- Closes one end of a ball screw module, 51 wide and 42 high, and carries the floating bearing. 1,500 a year.
- Datum: h from the rail's underside, y inward from the outer face, x from mid-width; mm.
- Rail: starts at y 7.5, top at h 8.5. Two M4 screws come up at x ±7, y 13.5, 3 mm dowel between.
- Screw axis h 27: bearing 15 x 5 at y 13 to 18; shaft ends at y 11.2. Buffer ring, 23 outside and 7.5 long, reaches y 25.5, takes 340 N.
- Side covers: from y 7.5, 38.2 apart inside, top flanges above h 39.5, M3 at x ±16, y 12, passing 220 N each lengthwise. Their T-slots (h 32.5) take 5.5 mm nuts from this end.
- Strip clamp, 17 x 7.4: on h 39.5 at y 8.3, M2.5 at x ±4.5.
- Bracket outside: M4 at x ±16, h 13.

The block must locate a bearing from the rail and tie the two side covers together. I mill it from 6061-T6 flat bar in four set-ups and anodise it with the seats masked.

A 7.2 mm flange closes the end. Behind it a tenon, 37.6 wide and 13.3 long, reaches between the covers with 0.3 mm clear each side and stands on the rail.

The 15 mm seat runs on to y 10.5, so the bearing can slide and the shaft has 0.7 mm to grow. The buffer's seat is 22 mm, which grips the 23 mm ring.

The worst load comes through the covers' screws: 440 N acts 31 mm above the rail and tips the block about the rail's edge, 6 mm from the M4 screws: 440 x 31 / 6 / 2 = 1,140 N on each.

Notches 5.5 deep and 7 high let the nuts into the T-slots. The strip's clamp sinks into a pocket 2.5 mm deep.

CAD program (OpenSCAD, mm):

```openscad
// End block.

$fn = 96;

AXIS = 27;  // height of the ball screw
RAIL_H = 8.5;
BODY_W = 51;
BODY_BOTTOM = 1.5;
BODY_TOP = 42;
BOTTOM_R = 3.5;
TOP_R = 2;
END_L = 7.2;
END_R = 4;
END_CHAMFER = 1;
END_GAP = 0.3;
END_HOLE_X = 16;
END_HOLE_H = 13;
NOTCH_W = 5.5;  // lets nuts into the T-slot
NOTCH_H = 7;
TENON_W = 37.6;
TENON_TOP = 39.5;
TENON_R = 1;
END_TENON = 13.3;
FOOT_X = 7;
FOOT_Y = 6;
DOWEL_SEAT = 2.98;
DOWEL_IN = 4;
RAIL_Y = END_L + END_GAP;
SLOT_H = 32.5;
OPENING = 18;
SIDE_SCREW_X = 16;
SIDE_SCREW_Y = 4.5;
FLOAT_D = 15;
FLOAT_BORE = 10;
BUMPER_SEAT = 22;
BUMPER_SINK = 2.5;
LEAD_IN = 0.5;  // at the mouths of the seats
CLAMP_L = 7.4;
CLAMP_R = 2;
END_CLAMP_X = 4.5;
END_CLAMP_Y = 8.3;
CLAMP_ROOM = 4.3;
PITCH = [[2.5, 0.45], [3, 0.5], [4, 0.7], [5, 0.8]];
DRILL_POINT = 140;
eps = 0.01;

// Rotations that turn +z to the way a face looks
UP = [0, 0, 0];
DOWN = [180, 0, 0];
FORE = [90, 0, 0];
AFT = [-90, 0, 0];

function both(v) = [-v, v];

function point_length(d) = d / 2 / tan(DRILL_POINT / 2);

// A hole down from the origin, with the drilled end that goes before the tap or reamer
module drilled(d, depth, pilot_d, pilot_depth) {
    rotate_extrude()
        polygon([
            [0, eps],
            [d / 2, eps],
            [d / 2, -depth],
            [pilot_d / 2, -depth],
            [pilot_d / 2, -pilot_depth],
            [0, -pilot_depth - point_length(pilot_d)]
        ]);
}

module tapped(d, depth) {
    pitch = lookup(d, PITCH);
    drilled(d, depth, d - pitch, depth + 2 * pitch);
}

module reamed(d, depth) {
    drilled(d, depth, round((d - 0.2) * 10) / 10, depth + 0.6);
}

// A seat on the screw's axis, with its lead-in
module seat(y, face, d, depth) {
    translate([0, y, AXIS])
        rotate(face)
            rotate_extrude()
                polygon([
                    [0, -depth],
                    [d / 2, -depth],
                    [d / 2, -LEAD_IN],
                    [d / 2 + LEAD_IN, 0],
                    [d / 2 + LEAD_IN, eps],
                    [0, eps]
                ]);
}

// An outline across the module, symmetric about x = 0
module rounded(w, bottom, top, bottom_r, top_r) {
    hull()
        for (side = both(1)) {
            translate([side * (w / 2 - bottom_r), bottom + bottom_r]) circle(bottom_r);
            translate([side * (w / 2 - top_r), top - top_r]) circle(top_r);
        }
}

// Extrudes an outline across the module aft from y
module station(y, length) {
    translate([0, y + length, 0])
        rotate([90, 0, 0])
            linear_extrude(length)
                children();
}

module end_plate() {
    intersection() {
        station(-eps, END_L + eps)
            rounded(BODY_W, BODY_BOTTOM, BODY_TOP, BOTTOM_R, TOP_R);

        // rounded front edges at the sides
        linear_extrude(BODY_TOP + 1)
            hull() {
                for (side = both(1))
                    translate([side * (BODY_W / 2 - END_R), END_R]) circle(END_R);
                translate([-BODY_W / 2, END_L]) square([BODY_W, END_L]);
            }

        // rounded front edge at the top, chamfer at the bottom
        rotate([90, 0, 90])
            linear_extrude(2 * BODY_W, center = true)
                hull() {
                    translate([END_R, BODY_TOP - END_R]) circle(END_R);
                    polygon([
                        [0, BODY_BOTTOM + END_CHAMFER],
                        [END_CHAMFER, BODY_BOTTOM],
                        [2 * END_L, BODY_BOTTOM],
                        [2 * END_L, BODY_TOP]
                    ]);
                }
    }
}

difference() {
    union() {
        end_plate();
        station(END_L - eps, END_TENON + eps)
            rounded(TENON_W, RAIL_H, TENON_TOP, TENON_R, TENON_R);
    }

    station(-eps, END_L + 2 * eps)
        for (x = both(BODY_W / 2))
            translate([x, SLOT_H]) square([2 * NOTCH_W, NOTCH_H], center = true);

    // room for the strip's clamp
    translate([0, CLAMP_ROOM + CLAMP_L / 2, TENON_TOP])
        linear_extrude(BODY_TOP)
            offset(r = CLAMP_R)
                square([OPENING - 2 * CLAMP_R, CLAMP_L - 2 * CLAMP_R], center = true);

    seat(END_L + END_TENON, AFT, BUMPER_SEAT, BUMPER_SINK);
    seat(END_L + END_TENON - BUMPER_SINK, AFT, FLOAT_D, FLOAT_BORE - BUMPER_SINK);

    // face taps
    for (x = both(END_HOLE_X))
        translate([x, 0, END_HOLE_H]) rotate(FORE) tapped(4, 8);

    // foot taps
    for (x = both(FOOT_X))
        translate([x, RAIL_Y + FOOT_Y, RAIL_H]) rotate(DOWN) tapped(4, 7.5);

    // side taps
    for (x = both(SIDE_SCREW_X))
        translate([x, RAIL_Y + SIDE_SCREW_Y, TENON_TOP]) rotate(UP) tapped(3, 6.5);

    // clamp taps
    for (x = both(END_CLAMP_X))
        translate([x, END_CLAMP_Y, TENON_TOP]) rotate(UP) tapped(2.5, 6.5);

    // dowel
    translate([0, RAIL_Y + FOOT_Y, RAIL_H]) rotate(DOWN) reamed(DOWEL_SEAT, DOWEL_IN + 0.5);
}
```
